This piece joins a sealed gear motor to a lead screw that lies in water, and the motor's shaft seals run on it. Torque is 2.5 N m either way, at 110 rpm. No thrust from the screw may reach the gearbox, and no water may pass through the joint at 10 m depth.

All distances are from the motor's face, along the common axis:
- Motor shaft: 8 mm, 20 long, with a 3 x 3 x 10 key from 3 to 13.
- Two lip seals, 12 x 22 x 6, back to back from 16 to 28. They are pushed on from the screw's end.
- Room around the coupling from 2.5, where the motor's boss ends, up to 14.5: 22 mm diameter.
- Screw: an 8 mm end from 28.5 to 40, where the thread's shoulder begins. A 3 mm cross pin at 34 holds it.

Build rate: 150 a year, one in each machine.

Water could creep along a through bore, so I drill two blind ones. About 3 mm of metal stays between their drill points.

The motor's bore is 17.5 mm deep for 16.5 mm of shaft, and the key slides in its keyway. The coupling can move along the shaft, so thrust stays out of the gearbox. The keyway reaches 6.8 mm from the axis, more than the 6 mm radius that the seals need. That end therefore has an 18 mm hub, 10.5 mm long. As the bore is blind, the keyway is milled from the end; it stops 1 mm short of the seals.

The rest is a 12 mm land. It ends in a cone, 10 mm at its tip and 2 mm long, that opens the lips as the seals go on. The cross hole lies on the wet side and meets only the screw's bore. But both seals pass over it as they go on, and sharp mouths could cut the lips and let water in. So both mouths are rounded to 0.5 mm, and polished after the land is ground.

It is turned from 420 stainless, hardened and ground, since lips with grit under them would score soft steel. Torsion in the 12 by 8 mm tube is 9 MPa; even four times that beside the cross hole is little.

The part in CadQuery (millimetres):

```python
"""Lift coupling. Its two bores don't meet, so water can't pass. It slides on the motor's key, so no thrust reaches the gearbox.
z = 0 is its motor end, 3.5 mm from the motor's face; z runs toward the screw."""

from math import radians, tan
import cadquery as cq

SEAL_LEAD = {12: 2, 25: 2.5}  # ISO 6194: the cone before a lip seal's land begins so much smaller, and is as long
SLIP, RUN = 0.02, 0.05  # clearances on the diameter
LIFT_MOTOR = dict(d=36, gearbox=39.5, long=110.5, shaft=8, key=(3, 10), key_z=8, out=20, boss=22, boss_h=2.5, pcd=28, screws=4, thread=3, deep=7)
SCREW_END_D = 8
LIFT_MOTOR_X = -50
NOSE_SEAL = (12, 22, 6)
COUPLING_X0, COUPLING_X1, COUPLING_D, COUPLING_HUB, COUPLING_KEYWAY_R, CROSS_PIN_X = -46.5, -10, 18, 10.5, 6.8, -16


def turned(*profile):
    """A round piece about z, from the (radius, height) corners of its section."""
    return cq.Workplane("YZ").polyline(profile).close().revolve(360, (0, 0), (0, 1))


def ream(d, depth, lead):
    """A blind reamed hole down from z = 0 with its lead-in, and the pilot drill's run-on and point."""
    pilot, drilled = round(d - 0.2, 1) / 2, depth + 0.6
    return turned((0, 0), (d / 2 + lead, 0), (d / 2, -lead), (d / 2, -depth), (pilot, -depth), (pilot, -drilled), (0, -drilled - pilot * tan(radians(20))))


def seal_lead(d, end):
    """Two corners of a shaft's section: where a seal's land of diameter d stops, and the small end of its cone."""
    return [(d / 2, end - SEAL_LEAD[d]), ((d - SEAL_LEAD[d]) / 2, end)]


length, r, journal = COUPLING_X1 - COUPLING_X0, COUPLING_D / 2, NOSE_SEAL[0] / 2
coupling = turned((0, 0), (r, 0), (r, COUPLING_HUB), (journal, COUPLING_HUB), *seal_lead(NOSE_SEAL[0], length), (0, length))  # the surface's seam, on +y, misses the cross hole

motor_bore = ream(LIFT_MOTOR["shaft"] + SLIP, LIFT_MOTOR_X + LIFT_MOTOR["out"] - COUPLING_X0 + 1, 0.4)
coupling = coupling.cut(motor_bore.rotate((0, 0, 0), (1, 0, 0), 180))
coupling = coupling.cut(ream(SCREW_END_D + SLIP, 12, 0.4).translate((0, 0, length)))

keyway = (
    cq.Workplane("XY")
    .center(COUPLING_KEYWAY_R / 2, 0)
    .slot2D(COUPLING_KEYWAY_R, LIFT_MOTOR["key"][0] + RUN)  # the keyway is milled from the end, as the bore is blind
    .extrude(COUPLING_HUB + 1)
)
coupling = coupling.cut(keyway)

cross = CROSS_PIN_X - COUPLING_X0
coupling = coupling.cut(cq.Workplane("YZ", origin=(-r, 0, cross)).circle(3 / 2).extrude(2 * r))
coupling = (
    coupling.edges()
    .filter(lambda e: abs(e.Center().x) > journal - 0.5 and abs(e.Center().z - cross) < 2)
    .fillet(0.5)  # both seals pass over them; polished after the land is ground
)

result = coupling
```
